At a robot's wrist, a strain wave reducer needs closing on its belt side. The cap also holds the input shaft's main bearing. Keep it light, since it rides at the end of the arm.

Datum is the outer face of the reducer's fixed ring, outward positive:
- Inside the ring, the reducer's toothed cup and wave generator end flush with that face. They are 51 mm across and turn, so the cap must not touch them.
- The housing round it has a 70 mm bore, with its rim at 10.2. Twelve M3 threads on a 62 circle lie behind the 7.5 mm thick ring, 6 deep.
- The bearing, 10 × 26 × 8, sits at 1.0 to 9.0 and takes 181 N from the belt.
- A 13 × 19 × 3 lip seal runs on a 13 mm sleeve outside the bearing.
- A pulley with a 42 mm flange begins at 13.2.

The reducer must be greased through the cap, with the pulley in place. It reaches 70 °C. We build 1,000 a year.

Everything here is round about one axis, so I turn the cap from 7075-T6 bar in two chuckings and drill it on the mill. Aluminium keeps it light.

Aluminium grows away from a steel bearing as it warms. The seat is therefore 25.985 mm, 0.015 under the bearing. At 70 °C about 11 × 10⁻⁶ × 26 × 50 = 0.014 mm of that is gone, so retaining compound backs up the press fit. Cold, the press takes about 0.009 mm of the bearing's running play, and a normal one may have only 0.002 mm, so order it with C3 play.

A 69.99 mm rim centres the cap in the housing and ends flush with it. The twelve M3 heads are sunk 6.2 mm, which leaves 4 mm under each. An M3 × 16 then goes through cap and ring and 4.5 mm into the housing. The rim has 0.01 mm of play and no O-ring, so by itself it would let grease creep out to the belt. Put liquid gasket on the rim and on the face that meets the ring.

Only a 32 mm boss rises above the rim, to 12.6, to give the seal its 3 mm seat. It stops 0.6 mm short of the pulley.

The M6 grease port is at radius 26. Its inner edge is 2 mm outside the pulley's flange, so a straight nozzle reaches it.

The part in build123d (millimetres):

```python
"""Bend cap. z runs outward along its axis; the outer face of the reducer's fixed ring, the brief's datum, is at z = 51.8."""

import math
from dataclasses import dataclass
from functools import cache
from build123d import *

@dataclass
class Holes:
    """A pattern of drilled holes in the plane `on`, whose z points out of the metal."""
    name: str
    on: Plane
    spots: list
    d: float
    depth: float
    tapped: bool = False
    through: bool = False
    sink: tuple = None  # counterbore: diameter, depth
    reamed: bool = False
    fine: float = 0  # pitch, if it is not the coarse one
    flat: bool = False  # flat-bottomed
    cone: float = 0  # diameter of a 90 degree countersink
    point: float = 140  # the drill's angle
    passage: float = 0  # the tap drill goes on to this depth

    @property
    def pitch(self):
        return self.fine or PITCH[self.d]

    @property
    def drill(self):
        return round(self.d - self.pitch, 2) if self.tapped else self.d - 0.2 * self.reamed

    @property
    def drill_depth(self):
        return self.passage or self.depth + (0 if self.through else 2 * self.pitch if self.tapped else self.reamed)


@dataclass
class Turned:
    """A turned shape along z from `start`: steps of (diameter, up to z), outside and inside."""
    start: float
    outside: list
    inside: list = ()
    edge: float = 0.3  # chamfer on every outer corner
    lead: tuple = None  # a long chamfer that a seal's lip rides up: diameter, z of the corner, depth, length

    @property
    def end(self):
        return self.outside[-1][1]


def top(z, x=0, y=0):
    return Plane((x, y, z), (1, 0, 0), (0, 0, 1))


def polar(r, angle):
    return r * math.cos(math.radians(angle)), r * math.sin(math.radians(angle))


def ring(d, count, first=0):
    return [polar(d / 2, first + 360 * k / count) for k in range(count)]


PITCH = {3: 0.5, 4: 0.7, 5: 0.8, 6: 1.0, 8: 1.25, 10: 1.5, 12: 1.75}
CLEAR = {3: 3.4, 4: 4.5, 5: 5.5, 6: 6.6, 8: 9, 10: 11}
SINK = {3: 6, 4: 7.5, 5: 9.5, 6: 11, 8: 14, 10: 17.5}
LEAD_IN = 0.5
PLAY = 0.01
WARM_PRESS = 0.0006  # interference of a bearing in aluminium, as a part of the diameter: it lasts to 70 or 80 C, and the bearing's C3 play takes it up when cold


@dataclass(frozen=True)
class Servo:
    """AC servo motor; its flange face is z = 0, the shaft points to -z and the sockets to -x."""
    frame: float
    pilot: float
    pcd: float
    screw: int
    ear: float
    stator_end: float
    brake_end: float
    length: float
    cap: float
    shaft: float
    shoulder: float
    shaft_end: float
    end_screw: int
    key: tuple  # width, length
    socket: float
    seal: tuple  # in its pilot


@dataclass(frozen=True)
class StrainWave:
    """Strain wave cup set; the circular spline stands on z = 0 and the cup hangs below."""
    od: float
    width: float
    pcd: float
    pitch_d: float
    cup: float
    boss: float
    bore: float
    boss_pcd: float
    boss_screws: int

    @property
    def spline_spots(self):
        return ring(self.pcd, 12)

    @property
    def boss_spots(self):
        return ring(self.boss_pcd, self.boss_screws, 180 / self.boss_screws)


INPUT_SEAL = (13, 19, 3)
WRIST_SERVO = Servo(60, 50, 70, 4, 6, 60, 78, 96, 54, 10, 7, 15.5, 4, (3, 6), 11, INPUT_SEAL)
SIZE_20 = StrainWave(70, 7.5, 62, 50.8, 21.3, 32, 16, 24, 8)


def in_aluminium(bearing):
    """The seat that still grips the bearing when it is warm, to the nearest 0.005."""
    return round(2 * bearing[1] * (1 - WARM_PRESS), 2) / 2


FORK_SIDE = 58
CHEEK_FLANGE = (93, 4)
BEND_CUP_Y = 23
BEND_SPLINE_Y = BEND_CUP_Y + SIZE_20.cup
CAP_BEARING = (10, 26, 8)
PULLEY_Y = FORK_SIDE + WRIST_SERVO.shoulder
SHIM = 1


def screw_holes(name, z, spots, size, depth, sunk=0):
    return Holes(name, top(z), spots, CLEAR[size], depth, through=True, sink=(SINK[size], sunk) if sunk else None)


CHEEK_TOP = FORK_SIDE + CHEEK_FLANGE[1]
CAP_Y = BEND_SPLINE_Y + SIZE_20.width
CAP_BEARING_Y = CAP_Y + SHIM
CAP_RACE_Y, CAP_END = CAP_BEARING_Y + CAP_BEARING[2], PULLEY_Y - 0.6
BEND_CAP = Turned(CAP_Y, [(SIZE_20.od - PLAY, CHEEK_TOP), (32, CAP_END)], [(55, CAP_BEARING_Y), (in_aluminium(CAP_BEARING), CAP_RACE_Y), (17.5, CAP_END - INPUT_SEAL[2]), (INPUT_SEAL[1], CAP_END)])
BEND_GREASE = Holes("grease inlet", top(CHEEK_TOP), [polar(26, 15)], 6, CHEEK_TOP - CAP_BEARING_Y, tapped=True, through=True)
BEND_CAP_HOLES = screw_holes("spline screws", CHEEK_TOP, SIZE_20.spline_spots, 3, CHEEK_TOP - CAP_Y, CHEEK_TOP - CAP_Y - 4)


def outline(points, on=Plane.XY):
    """A face through the corners (u, v) or (u, v, radius)."""
    with BuildSketch() as sketch:
        with BuildLine():
            Polyline(*[p[:2] for p in points], close=True)
        make_face()
        for u, v, radius in (p for p in points if len(p) > 2 and p[2]):
            fillet(sketch.vertices().sort_by_distance((u, v, 0))[0], radius)
    face = sketch.sketch.face()
    return on * (face if face.normal_at().Z > 0 else -face)


def patch(size, on=Plane.XY, at=(0, 0)):
    """A round face of that diameter, or a rectangle (width, length, corner radius)."""
    with BuildSketch() as sketch:
        with Locations(at):
            if not isinstance(size, tuple):
                Circle(size / 2)
            elif size[2] == size[1] / 2:
                SlotOverall(*size[:2])
            else:
                RectangleRounded(*size)
    return on * sketch.sketch.face()


def spin(profile, on=Plane.XY, mode=Mode.ADD):
    """Revolves the corners (radius, height, rounding) about the plane's z."""
    return revolve(outline(profile, Plane(on.origin, on.x_dir, -on.y_dir)), Axis(on.origin, on.z_dir), mode=mode)


def contour(shape):
    """The corners (radius, z) of a turned shape, up the outside and down the inside, with its chamfers."""
    def steps(rows):
        starts = [shape.start, *(z for _, z in rows)]
        return [(d / 2, z) for (d, z1), z0 in zip(rows, starts) for z in (z0, z1)]

    sharp = steps(shape.outside) + steps(shape.inside or [(0, shape.end)])[::-1]
    points = []
    for before, at, after in zip([sharp[-1], *sharp], sharp, [*sharp[1:], sharp[0]]):
        come, go = Vector(at) - before, Vector(after) - at
        if shape.lead and (2 * at[0], at[1]) == shape.lead[:2]:
            points += [tuple(Vector(at) + way.normalized() * shape.lead[2 if way.X else 3])[:2] for way in (-come, go)]
        elif at[0] and come.cross(go).Z > 0:
            edge = min(shape.edge, 0.4 * come.length, 0.4 * go.length)
            points += [tuple(Vector(at) + way.normalized() * edge)[:2] for way in (-come, go)]
        else:
            points.append(at)
    return points


def cutter(feature):
    """What one hole or pocket takes away, about its own z."""
    with BuildPart() as tool:
        if isinstance(feature, Holes):
            r, core, depth = feature.d / 2, feature.drill / 2, feature.drill_depth
            mouth = [(feature.sink[0] / 2, 0), (feature.sink[0] / 2, -feature.sink[1]), (r, -feature.sink[1])] if feature.sink else [(r, 0)]
            mouth = [(feature.cone / 2, 0), (r, r - feature.cone / 2)] if feature.cone else mouth
            point = 0 if feature.flat else core * math.tan(math.radians(90 - feature.point / 2))
            pilot = [(core, -feature.depth), (core, -depth)] if depth > feature.depth else []
            end = [(r, -depth - 0.5), (0, -depth - 0.5)] if feature.through else [(r, -feature.depth), *pilot, (0, -depth - point)]
            spin([(0, 0), *mouth, *end])
        elif feature.fit:
            r, h = feature.size / 2, feature.height
            spin([(0, 0), (r, 0), (r, h - LEAD_IN), (r + LEAD_IN, h), (0, h)])
        else:
            extrude(patch(feature.size), feature.height)
    return tool.part


def places(holes, lift=0):
    """A location at the mouth of each hole, z outward."""
    return [holes.on.location * Pos(u, v, lift) for u, v in holes.spots]


def machine(*features):
    """Cuts pockets and holes into the piece that is being built."""
    for feature in features:
        tool = cutter(feature)
        with Locations(*(places(feature) if isinstance(feature, Holes) else [feature.floor.location])):
            add(tool, mode=Mode.SUBTRACT)


def turned(shape, *features):
    with BuildPart() as piece:
        spin(contour(shape))
        machine(*features)
    return piece.part


@cache
def make_bend_cap():
    return turned(BEND_CAP, BEND_CAP_HOLES, BEND_GREASE)


result = make_bend_cap()
```
